Outer cover of a low warehouse robot, 300 a year, with little tooling money. Datum: the floor under its middle, x forward.
- Stay within 950 x 650, above a base plate at 33 and below a platform at 240. Clear equipment up to 215 high, over ±356 x ±270.
- Eight M5 posts at x ±245 and ±345, y ±156, tops at 224.
- A 380 disc rises through the middle, with four thin shim tails under it that reach out to R195.
- Wheels: 160 across, axle at 80, outer faces at y ±317, rising 8.
- Scanners at x ±414, 80 wide, look out at 194 across the whole path.
- Corner lights, 146 x 14, at 81, turned 29 degrees from x.
- End fittings within y ±100, up to 106; two rear switches at y ±144, 144 high.
- Bumper rails up to 68, beyond x ±341.
- A plug at (301, 101) must be reachable with the cover on.
- Temperature swings of 20 degrees.

A cover this large at 300 a year suits thermoforming, whose single-sided tool is cheap. The 0.56 m2 of sheet over its mouth becomes 1.07 m2 of cover, so 6 mm ABS would draw down to 3.1 on average. The 3.5 drawn takes 7 mm sheet, which leaves 3.7 on average and less in the top's corners; SHELL_SHEET only rounds the dimples and may stay at 6. The hollow tool shapes the outside, with 1.5 degrees of draft, and a router cuts the openings.

The foot is 934 x 642 and hangs 2 above the base plate. A shoulder at 175 passes 19 under the scanners' view; above it the wall falls back from each scanner in a shallow V, and 102 mm notches take the scanners.

A 396 hatch clears the disc by 8 and the shim tails by 3. Wheel arches of R90 leave 2 over a risen wheel. A 70 mm hand hole reaches the plug.

The screws sit in dimples 6 deep, so their heads stay below the top. Over 690 mm and 20 degrees ABS moves 1.2, or 0.6 at each end; 6.6 holes round M5 screws allow 0.8.

The part in build123d (millimetres):

```python
"""Shell."""

import functools
import math
from build123d import *

HEIGHT, CLEARANCE = 250, 25
SHELL_HALF_L, SHELL_HALF_W, SHELL_BOW, SHELL_CORNER = 467, 321, 600, 80
SHOULDER_Z, SHOULDER_R, SHELL_TOP, TOP_R, COVE_R, DRAFT = 175, 11, 233.5, 10, 6, 1.5
SHELL_WALL, SHELL_SHEET, SKIRT_GAP = 3.5, 6, 2  # the shell hangs on its standoffs, clear of the frame
DIMPLE_R, DIMPLE_DEPTH = 13, 6  # the shell's screws lie below its top, out of the deck's way
UPPER_HALF_L, UPPER_HALF_W, UPPER_SWEEP, UPPER_CORNER, UPPER_NOSE, UPPER_ROOT = 418, 299, 10, 40, 200, 155
HUMP_R, HUMP_BLEND, ARCH_R = 135, 25, 90
HATCH = 396  # the carrier rises through the shell's top
HAND_HOLE, HAND_HOLE_AT = 70, (295, 105)  # the lights' one plug is reached through it
NOTCH_X, NOTCH_W, NOTCH_Z, NOTCH_R = 394, 102, 168, 9
WINDOW_W, WINDOW_TOP, WINDOW_R = 208, 113, 22
RAIL_X = 341
RAIL_H = 35
RAIL_GAP = 2
EDGE_T = 8
FOOT_W = 20
LIGHT_Z = 81
LIGHT_L = 146
LIGHT_H = 14
LIGHT_ANGLE = 29
LIGHT_SHIFT = 21
LENS_BACK = 458
SWITCH_Y = 144
SWITCH_Z = 144
SWITCH_PORT = 26
WHEEL_D = 160
PLATE = 8
BASE_HALF_W = 325
WEB_Y = 152
STANDOFF_X = (245, 345, -245, -345)
CLEAR = {3: 3.4, 4: 4.5, 5: 5.5, 6: 6.6, 8: 9, 10: 11}
SIDES = (1, -1)  # left, right; or front, rear
FLOOR = CLEARANCE + PLATE
AXLE_Z = WHEEL_D / 2
RAIL_TOP = FLOOR + RAIL_H
TOP = (Align.CENTER, Align.CENTER, Align.MAX)


def polar(radius, angle, centre=(0, 0)):
    return (centre[0] + radius * math.cos(math.radians(angle)), centre[1] + radius * math.sin(math.radians(angle)))


def pair(pitch, x=0, y=0, turn=0):
    return [polar(end * pitch / 2, turn, (x, y)) for end in SIDES]


STANDOFFS = [(x, side * (WEB_Y + PLATE / 2)) for x in STANDOFF_X for side in SIDES]


def bores(points, d, top, depth):
    with Locations(*[(x, y, top) for x, y in points]):
        Cylinder(d / 2, depth, align=TOP, mode=Mode.SUBTRACT)


def plan(half_l, half_w, bow, corner, inset=0):
    """Straight sides, bowed ends and round corners."""
    half_l, half_w, bow, corner = (size - inset for size in (half_l, half_w, bow, corner))
    end = half_l - bow + math.sqrt(bow**2 - half_w**2)
    with BuildSketch() as outline:
        with BuildLine():
            Line((-end, -half_w), (end, -half_w))
            ThreePointArc((end, -half_w), (half_l, 0), (end, half_w))
            Line((end, half_w), (-end, half_w))
            ThreePointArc((-end, half_w), (-half_l, 0), (-end, -half_w))
        make_face()
        fillet(outline.vertices(), corner)
    return outline.sketch


def shell_plan(inset=0):
    return plan(SHELL_HALF_L, SHELL_HALF_W, SHELL_BOW, SHELL_CORNER, inset)


CORNER_Y = SHELL_HALF_W - SHELL_CORNER
CORNER_X = SHELL_HALF_L - SHELL_BOW + math.sqrt((SHELL_BOW - SHELL_CORNER) ** 2 - CORNER_Y**2)


def end_angle(x):
    """How far round the shell's corner a band reaches that ends at x."""
    return math.degrees(math.acos((x - CORNER_X) / SHELL_CORNER))


def band(outer, inner, x):
    """A strip round one end of the shell, between two insets, with square ends."""
    tip = polar(2 * SHELL_CORNER, end_angle(x), (CORNER_X, CORNER_Y))
    with BuildSketch() as strip:
        add(shell_plan(outer))
        add(shell_plan(inner), mode=Mode.SUBTRACT)
        Polygon((CORNER_X, -CORNER_Y), (tip[0], -tip[1]), (2 * SHELL_HALF_L, -tip[1]), (2 * SHELL_HALF_L, tip[1]), tip, (CORNER_X, CORNER_Y), align=None, mode=Mode.INTERSECT)
    return strip.sketch


def light_plane(end, side):
    """The back of a corner light: z outward, x along it toward the robot's side."""
    x, y = polar(LIGHT_SHIFT, LIGHT_ANGLE + 90, polar(LENS_BACK, LIGHT_ANGLE))
    (nx, ny), (ux, uy) = polar(1, LIGHT_ANGLE), polar(1, LIGHT_ANGLE + 90)
    return Plane((end * x, side * y, LIGHT_Z), (end * ux, side * uy, 0), (end * nx, side * ny, 0))


@functools.cache
def shell_body(inset=0, below=0):
    """The solid under the shell's outside or, with an inset, under its inside."""
    foot = FLOOR - below
    with BuildPart() as body:
        extrude(Pos(0, 0, foot) * shell_plan(inset - below * math.tan(math.radians(DRAFT))), SHELL_TOP - foot, taper=DRAFT)
        with BuildSketch(Plane.XZ) as side:  # the shoulder arches over the wheels
            with Locations((0, SHOULDER_Z - inset)):
                Rectangle(3 * SHELL_HALF_L, 2 * SHOULDER_Z, align=(Align.CENTER, Align.MAX))
            with Locations((0, AXLE_Z)):
                Circle(HUMP_R - inset)
            fillet(side.vertices().filter_by(lambda v: abs(v.X) < HUMP_R), HUMP_BLEND + inset)
        extrude(amount=SHELL_HALF_L, both=True, mode=Mode.INTERSECT)
        high = body.edges().filter_by(lambda e: e.bounding_box().min.Z > AXLE_Z)
        fillet(high.filter_by(lambda e: e.bounding_box().size.Y < SHELL_HALF_W or abs(e.center().X) > 2 * HUMP_R), SHOULDER_R - inset)
        sweep = math.radians(UPPER_SWEEP)
        nose, half_w = UPPER_HALF_L - inset / math.cos(sweep), UPPER_HALF_W - inset
        flank = nose - half_w * math.tan(sweep)
        with BuildSketch(Plane.XY.offset(UPPER_ROOT)) as upper:  # the upper wall falls back from the lasers
            Polygon((nose, 0), (flank, half_w), (-flank, half_w), (-nose, 0), (-flank, -half_w), (flank, -half_w), align=None)
            fillet(upper.vertices().filter_by(lambda v: abs(v.Y) > 1), UPPER_CORNER - inset)
            fillet(upper.vertices().filter_by(lambda v: abs(v.Y) < 1), UPPER_NOSE - inset)
        extrude(amount=SHELL_TOP - inset - UPPER_ROOT, taper=DRAFT)
        fillet(body.edges(Select.NEW), COVE_R + 0.85 * inset)  # the sheet stays thicker over the tool's edge
        fillet(body.edges().group_by(Axis.Z)[-1], TOP_R - inset)
        floor = DIMPLE_R + inset * math.tan(math.radians(45 / 2))
        with Locations([(x, y, SHELL_TOP - inset) for x, y in STANDOFFS]):
            Cone(floor, floor + DIMPLE_DEPTH, DIMPLE_DEPTH, align=TOP, mode=Mode.SUBTRACT)
        for radius, blend in ((floor, SHELL_SHEET + inset), (floor + DIMPLE_DEPTH, SHELL_SHEET - inset)):
            fillet(body.edges().filter_by(GeomType.CIRCLE).filter_by(lambda e: e.is_closed and abs(e.radius - radius) < 0.01), blend)
    return body.part


with BuildPart() as shell:
    add(shell_body())
    add(shell_body(SHELL_WALL, PLATE), mode=Mode.SUBTRACT)
    split(bisect_by=Plane.XY.offset(FLOOR + SKIRT_GAP))
    with BuildSketch(Plane.XZ):  # wheel arches
        with Locations((0, AXLE_Z / 2)):
            SlotCenterToCenter(AXLE_Z, 2 * ARCH_R, rotation=90)
    extrude(amount=BASE_HALF_W, both=True, mode=Mode.SUBTRACT)
    with BuildSketch(Plane.XY.offset(NOTCH_Z)):  # hatch, hand hole and laser notches
        Circle(HATCH / 2)
        with Locations(HAND_HOLE_AT):
            Circle(HAND_HOLE / 2)
        with Locations(pair(2 * NOTCH_X + NOTCH_W)):
            RectangleRounded(NOTCH_W, NOTCH_W, NOTCH_R)
    extrude(amount=HEIGHT - NOTCH_Z, mode=Mode.SUBTRACT)
    for turn in (0, 180):  # room for the bumper rails
        extrude(Rot(0, 0, turn) * band(-EDGE_T, FOOT_W, RAIL_X - RAIL_GAP), RAIL_TOP + RAIL_GAP, dir=(0, 0, 1), mode=Mode.SUBTRACT)
    with BuildSketch(Plane.YZ):  # panel windows
        RectangleRounded(WINDOW_W, 2 * WINDOW_TOP, WINDOW_R)
    extrude(amount=SHELL_HALF_L, both=True, mode=Mode.SUBTRACT)
    with BuildSketch(Plane.YZ), Locations(pair(2 * SWITCH_Y, 0, SWITCH_Z)):
        Circle(SWITCH_PORT / 2)
    extrude(amount=-SHELL_HALF_L, mode=Mode.SUBTRACT)
    with BuildSketch(*[light_plane(end, side) for end in SIDES for side in SIDES]):
        SlotOverall(LIGHT_L, LIGHT_H)
    extrude(amount=SHELL_CORNER, mode=Mode.SUBTRACT)
    bores(STANDOFFS, CLEAR[6], HEIGHT, HEIGHT - SHOULDER_Z)  # M5 screws, with room for the plastic to move

result = shell.part
```
